This piece joins a stool's foot hoop to the clamp on its column. Heights run from the hoop's underside. The hoop is a 20 mm tube on a 203 mm radius, with M5 nuts in its underside every 90°; their heads are 9 mm across and stand 0.5 mm out. Round the column sits a soft split liner, 57 mm across at 53 mm down and tapering by 1.2° a side to 2 mm above. Its 66 mm flange lies under this piece, at 53 mm down, and a lip snaps over the top. On the bolt's side a flat, 18 mm wide, stands out to 29.5 mm from the axis. Midway between two nuts, 23 mm down, an M8 bolt presses a steel pad (20 wide, 48 high, 5 thick) against the liner with 1,560 N. The pad's outer face is 34.5 mm from the axis. The hoop takes 900 N at any point. We make 20,000 a year, and feet scuff it.

Four arms, a bore, a pocket and a lug in one piece suit die-casting in A380, powder coated.

The arms are channels open underneath, with a 3.5 mm top. They are deep at the hub and shallow at the tip, as the bending moment is. The worst stress is about 150 mm out: 900 N x 53 mm over some 570 mm³ gives 84 MPa, about half the alloy's yield. Each tip is a 26 x 19 mm pad, hollowed to cradle the tube, with a hole for a screw from below and a recess for the nut's head.

The hub is 68 mm across. Its bore follows the liner's taper, which is also its draft, and leaves 0.4 mm on the bolt's side so that the liner can spring open.

The pad's pocket is open at the bottom and roofed at the top, with a wall behind it that the draft thins from 5.5 mm at the top to 4.8 mm at the bolt and 3.8 mm at the bottom. A lug carries the M8 thread on to 50 mm from the axis, so 14.2 mm of aluminium holds the bolt.

The model, in FreeCAD:

```python
"""Spider."""

import FreeCAD as App
import Part
from FreeCAD import Vector
from math import hypot, radians, tan

HOOP_R = 203
HOOP_D = 20
NUT_HEAD_T = 0.5
ARMS, ARM_ROOT, ARM_TIP, ARM_EDGE = 4, 12.5, 8.5, 2
ARM_WALL = 3.5
ARM_KEEL = [(48, -53), (52, -43), (64, -37), (196, -11)]
TIP_W, TIP_FROM, TIP_TO, TIP_DEPTH, SCREW_SEAT = 19, 191, 217, 10, 5
SPIDER_D, SPIDER_DEPTH, SPIDER_RIM = 68, 53, 2
SLEEVE_D = 57
SLEEVE_DRAFT = 1.2
SLEEVE_ROOM = 0.4
PRESSER_W = 20
PRESSER_T = 5
PRESSER_X = 29.5
POCKET_TOP = -4.5
POCKET_WALL = 5.5
KNOB_Z = -23
LUG_D = 18
LUG_END = 50

ORIGIN = Vector(0, 0, 0)
X_AXIS = Vector(1, 0, 0)
Z_AXIS = Vector(0, 0, 1)


def slope(angle):
    return tan(radians(angle))


def polygon_face(points):
    return Part.Face(Part.makePolygon([*points, points[0]]))


def turned(outline):
    """A solid of revolution about Z from (r, z) corners."""
    return polygon_face([Vector(r, 0, z) for r, z in outline]).revolve(ORIGIN, Z_AXIS, 360)


def rounded(length, width, radius, origin, height, taper):
    """A block with rounded corners, narrowing by the taper from origin to height."""
    a, b = length / 2 - radius, width / 2 - radius
    centres = [origin + Vector(x, y, 0) for x, y in [(a, b), (-a, b), (-a, -b), (a, -b)]]
    ways = [Vector(1, 0, 0), Vector(0, 1, 0), Vector(-1, 0, 0), Vector(0, -1, 0)]
    end_radius = radius - abs(height) * slope(taper)

    faces = []
    for k, way in enumerate(ways):
        before, centre = centres[k - 1], centres[k]
        start = way * radius
        end = way * end_radius + Vector(0, 0, height)
        faces.append(polygon_face([before + start, centre + start, centre + end, before + end]))
        faces.append(Part.makeLine(centre + start, centre + end).revolve(centre, Z_AXIS, 90))

    caps = []
    for z in (origin.z, origin.z + height):
        rim = [
            edge
            for face in faces
            for edge in face.Edges
            if all(abs(vertex.Z - z) < 1e-6 for vertex in edge.Vertexes)
        ]
        caps.append(Part.Face(Part.Wire(rim)))
    return Part.Solid(Part.Shell(faces + caps))


def plan(root, tip, a, b, z, inset=0):
    """Corners at height z of an arm's outline, with all its sides moved in by inset."""
    lean = (root - tip) / (b - a)
    side = inset * hypot(1, lean)
    root, tip = root - lean * inset - side, tip + lean * inset - side
    a, b = a + inset, b - inset
    return [Vector(a, -root, z), Vector(b, -tip, z), Vector(b, tip, z), Vector(a, root, z)]


def frustum(base, top):
    """The solid between two outlines of an arm, where its two flanks, extruded across, overlap."""
    right = polygon_face([base[0], base[1], top[1], top[0]])
    left = polygon_face([base[3], base[2], top[2], top[3]])
    across = Vector(0, SPIDER_D, 0)
    return right.extrude(across).common(left.extrude(-across))


ARM_WAYS = [360 * (k + 0.5) / ARMS for k in range(ARMS)]


def sleeve_r(z):
    """The outside radius of the liner (the sleeve), which follows the draft of the spider's bore."""
    return SLEEVE_D / 2 - (z + SPIDER_DEPTH) * slope(SLEEVE_DRAFT)


POCKET_X = PRESSER_X + PRESSER_T + 1


def spider_arm():
    start = SPIDER_D / 2 - 8

    # channel underneath
    channel = (ARM_ROOT - 5.2, ARM_TIP - ARM_WALL, start, TIP_FROM - 2)
    hollow = frustum(
        plan(*channel, -ARM_WALL - SPIDER_DEPTH, -SPIDER_DEPTH * slope(1.8)),
        plan(*channel, -ARM_WALL),
    )
    hollow = hollow.makeFillet(
        1.5, [edge for edge in hollow.Edges if edge.BoundBox.ZMax > -SPIDER_DEPTH]
    )

    outline = (ARM_ROOT, ARM_TIP, start, HOOP_R - 5)
    parting = plan(*outline, -ARM_EDGE)
    lower = frustum(
        plan(*outline, -SPIDER_DEPTH, (SPIDER_DEPTH - ARM_EDGE) * slope(1)), parting
    )
    upper = frustum(parting, plan(*outline, 0, ARM_EDGE * slope(35)))

    # deep at the hub, shallow at the tip
    bend = [Vector(x, -SPIDER_D, z) for x, z in ARM_KEEL]
    below = [
        bend[2],
        bend[3],
        Vector(HOOP_R, -SPIDER_D, -TIP_DEPTH + 1),
        Vector(HOOP_R, -SPIDER_D, -60),
        Vector(ARM_KEEL[0][0], -SPIDER_D, -60),
        bend[0],
    ]
    keel = Part.Face(
        Part.Wire([Part.Arc(*bend[:3]).toShape(), *Part.makePolygon(below).Edges])
    ).extrude(Vector(0, 2 * SPIDER_D, 0))
    arm = lower.fuse(upper).cut(keel).cut(hollow)

    tip = (TIP_TO - TIP_FROM, TIP_W, 7)
    tip_origin = Vector((TIP_FROM + TIP_TO) / 2, 0, -ARM_EDGE)
    arm = arm.fuse(rounded(*tip, tip_origin, ARM_EDGE - TIP_DEPTH - 1, 2))
    arm = arm.fuse(rounded(*tip, tip_origin, ARM_EDGE + 1.5, 8))

    # screw hole, and room for the heads of screw and nut
    screw = turned(
        [
            (0, -20),
            (6.8, -20),
            (6, -SCREW_SEAT),
            (3.15, -SCREW_SEAT),
            (3, -NUT_HEAD_T),
            (4.8, -NUT_HEAD_T),
            (5, 5),
            (0, 5),
        ]
    ).translated(Vector(HOOP_R, 0, 0))

    # cradle for the hoop
    hoop = Part.makeTorus(HOOP_R, HOOP_D / 2, Vector(0, 0, HOOP_D / 2))
    hoop = hoop.rotated(ORIGIN, Z_AXIS, 180)
    return arm.cut(screw).cut(hoop)


def make_spider():
    r = SPIDER_D / 2
    spider = turned(
        [
            (0, -SPIDER_DEPTH),
            (r - 0.9, -SPIDER_DEPTH),
            (r, -ARM_EDGE),
            (r - 0.8, SPIDER_RIM),
            (0, SPIDER_RIM),
        ]
    )
    arm = spider_arm()
    for way in ARM_WAYS:
        spider = spider.fuse(arm.rotated(ORIGIN, Z_AXIS, way))

    # bay for the steel pad (the presser)
    bay = (20, PRESSER_W + 2 * POCKET_WALL, 4)
    bay_origin = Vector(POCKET_X + POCKET_WALL - 10, 0, -ARM_EDGE)
    spider = spider.fuse(rounded(*bay, bay_origin, ARM_EDGE - SPIDER_DEPTH, 1))
    spider = spider.fuse(rounded(*bay, bay_origin, ARM_EDGE, 35))

    # lug for the M8 bolt
    lug_r = LUG_D / 2 - 0.5
    lug_length = LUG_END - POCKET_X
    lug = Part.makeCone(
        lug_r,
        lug_r + lug_length * slope(2),
        lug_length,
        Vector(LUG_END, 0, KNOB_Z),
        Vector(-1, 0, 0),
    )
    pocket = rounded(
        16, PRESSER_W + 1.2, 1, Vector(POCKET_X - 8, 0, POCKET_TOP), -SPIDER_DEPTH, -1
    )
    spider = spider.fuse(lug).cut(pocket)

    # the bore leaves the liner room to open toward the bolt
    bore = [(sleeve_r(z) + SLEEVE_ROOM / 2, z) for z in (-SPIDER_DEPTH, SPIDER_RIM)]
    spider = spider.cut(
        turned([(0, -SPIDER_DEPTH), *bore, (0, SPIDER_RIM)]).translated(
            Vector(SLEEVE_ROOM / 2, 0, 0)
        )
    )

    bolt = Part.makeCylinder(4, LUG_END, Vector(0, 0, KNOB_Z), X_AXIS)
    return spider.cut(bolt).removeSplitter()


result = make_spider()
Part.show(result)
```
